Design the wheel centre that joins a soft tyre to the drive shaft of a small classroom robot. The shaft is 5.95 mm across. From a shoulder, z = 0, it has two flats 5 mm apart over its last 7.8 mm, and an M3 thread in its end for a pan-head screw with a 5.6 mm head. The tyre runs from z = -6.5 to 18. Its inboard wall is 1 mm thick; its bore is 64.8 mm at z = 14.5 before stretching, and narrows to a 63.6 mm lip at z = 16.5. The wheel carries 2 N and transmits up to 0.2 N m, indoors. Its outer face is on show and should look bright and lively. Yearly need: 20,000.

Looks, moderate load and 20,000 pieces a year point to white ABS, injection moulded. The rim is 66 mm across where the tyre's bore is 64.8, so the tyre stays stretched by about 2%. Beyond that the rim drops to 64 mm for the tyre's lip. A 1° taper lets the rim leave the mould.

The shaft's flats enter a socket 5.24 mm across at its mouth. At 0.2 N m the peak pressure on them is about 3 × 200 / (2 × 1.6² × 7.8) = 15 MPa, well under ABS's strength. A 1.6 mm web between socket and screw recess is what the M3 screw clamps. The 6.4 mm recess takes its head.

The face is a dished shell with 1.6 mm walls, three raised spokes and six funnel-shaped pockets. All open along the axis, so the mould needs no slides. Three thin ribs behind the spokes tie boss to rim.

CAD program (CadQuery, mm):

```python
"""Hub. Here z = 0 is the tyre's inboard face and z runs outward; the shaft's shoulder, the brief's z = 0, is at z = 6.5."""

import cadquery as cq
from math import cos, radians, sin, tan

CORE_DRAFT = 0.8
SIDES = (1, -1)  # left, right
SIDEWALL = 1
RIM_R, RIM_END, FLANGE_R, FLANGE_Z, HUB_WALL, RIM_DRAFT = 33, 21, 32, 23, 1.6, 1
HUB_FACE, HUB_DISH_R, HUB_CENTRE, HUB_CENTRE_R = 24.2, 28, 20, 5
SPOKES = 3
SPOKE_HALF_ANGLE = 20
SPOKE_R = 30
SPOKE_RISE = 0.9
POCKET_MOUTH = [(11.5, 22), (27, 21), (27, 50), (11.5, 49)]  # radius, angle
POCKET_FLOOR = [(14, 29), (18.5, 29), (18.5, 43), (14, 43)]
POCKET_Z = 16.5
HUB_BOSS_D, HUB_BOSS_Z, HUB_SEAT, HUB_RECESS_D = 9.6, 6.5, 16, 6.4
BUSH_BORE = 6
HUB_FLATS = 5
SHAFT_FLAT_L = 7.8
SHAFT_THREAD = 3


def polar(r, angle):
    return r * cos(radians(angle)), r * sin(radians(angle))


def lean(height, draft):
    return abs(height) * tan(radians(draft))


def peg(d, root, tip, draft):
    """A drafted boss or cored hole from z = root to z = tip, d across at its tip."""
    return cq.Workplane(obj=cq.Solid.makeCone(
        d / 2 + lean(tip - root, draft), d / 2, abs(tip - root),
        pnt=cq.Vector(0, 0, root), dir=cq.Vector(0, 0, tip - root)))


def pad(x0, x1, y0, y1, root, tip, draft):
    """A drafted block from z = root down to z = tip, with these edges at its tip."""
    grown = lean(tip - root, draft)
    return (
        cq.Workplane("XY", origin=((x0 + x1) / 2, (y0 + y1) / 2, tip))
        .rect(x1 - x0, y1 - y0)
        .workplane(offset=root - tip)
        .rect(x1 - x0 + 2 * grown, y1 - y0 + 2 * grown)
        .loft(ruled=True)
    )


def hub_pocket(wall, side):
    """One of the hub's six funnel-shaped pockets; with a wall, the bulge behind it."""
    sections = []
    for outline, z, grown in ((POCKET_FLOOR, POCKET_Z - wall, wall * 0.6), (POCKET_MOUTH, HUB_FACE + 0.2, wall * 1.2)):
        points = [cq.Vector(*polar(r, side * angle), z) for r, angle in outline][::side]
        section = cq.Wire.makePolygon(points, close=True)
        if wall:
            section = section.offset2D(grown, "intersection")[0]
        sections.append(section)
    return cq.Workplane(obj=cq.Solid.makeLoft(sections, True))


def turned(body, i):
    """The body turned to the i-th spoke's place."""
    return body.rotate((0, 0, 0), (0, 0, 1), i * 360 / SPOKES)


step, inner, tip = HUB_FACE - HUB_WALL, RIM_R - HUB_WALL + 0.2, HUB_CENTRE_R + 2.5

wedge = (
    cq.Workplane("XY", origin=(0, 0, HUB_CENTRE - 2))
    .polyline([(0, 0), polar(40, -SPOKE_HALF_ANGLE), polar(40, SPOKE_HALF_ANGLE)])
    .close()
    .extrude(10)
    .edges("|Z")
    .edges("<X")
    .fillet(tip * sin(radians(SPOKE_HALF_ANGLE)))
)
spoke = (
    cq.Workplane("XZ")
    .polyline([(4, HUB_CENTRE - 1), (SPOKE_R, HUB_FACE - 1), (SPOKE_R, HUB_FACE),
               (SPOKE_R - 1.5, HUB_FACE + SPOKE_RISE), (4, HUB_CENTRE + SPOKE_RISE)])
    .close()
    .revolve(360, (0, 0, 0), (0, 1, 0))
    .intersect(wedge)
)

room = (
    cq.Workplane("XZ")
    .polyline([(0, 0), (inner, 0), (inner - lean(step, RIM_DRAFT), step), (HUB_DISH_R, step),
               (HUB_CENTRE_R, HUB_CENTRE - HUB_WALL), (0, HUB_CENTRE - HUB_WALL)])
    .close()
    .revolve(360, (0, 0, 0), (0, 1, 0))
    .edges(">Z")
    .edges(cq.selectors.RadiusNthSelector(-1))
    .fillet(2.5)
)
rib = pad(0, RIM_R, -0.5, 0.5, HUB_FACE, HUB_BOSS_Z + 4, CORE_DRAFT)
for i in range(SPOKES):
    for s in SIDES:
        room = room.cut(turned(hub_pocket(HUB_WALL, s), i))
    room = room.cut(turned(rib, i))
room = room.cut(peg(HUB_BOSS_D, HUB_FACE, HUB_BOSS_Z, RIM_DRAFT))

hub = (
    cq.Workplane("XZ")
    .polyline([(0, SIDEWALL), (RIM_R - 0.5, SIDEWALL),
               (RIM_R - lean(RIM_END - SIDEWALL - 0.5, RIM_DRAFT), SIDEWALL + 0.5),
               (RIM_R, RIM_END), (FLANGE_R, FLANGE_Z), (FLANGE_R, HUB_FACE),
               (HUB_DISH_R, HUB_FACE), (HUB_CENTRE_R, HUB_CENTRE), (0, HUB_CENTRE)])
    .close()
    .revolve(360, (0, 0, 0), (0, 1, 0))
    .cut(room)
)
for i in range(SPOKES):
    for s in SIDES:
        hub = hub.cut(turned(hub_pocket(0, s), i))
    hub = hub.union(turned(spoke, i))
hub = hub.cut(peg(HUB_RECESS_D, HUB_FACE, HUB_SEAT, RIM_DRAFT))
hub = hub.cut(peg(SHAFT_THREAD + 0.3, HUB_BOSS_Z, HUB_SEAT + 1, RIM_DRAFT))

flats = cq.Sketch().circle(BUSH_BORE / 2 + 0.1).rect(HUB_FLATS + 0.24, 10, mode="i")
hub = hub.cut(
    cq.Workplane("XY", origin=(0, 0, HUB_BOSS_Z))
    .placeSketch(flats)
    .extrude(SHAFT_FLAT_L + 0.1, taper=CORE_DRAFT)
)

result = hub
```
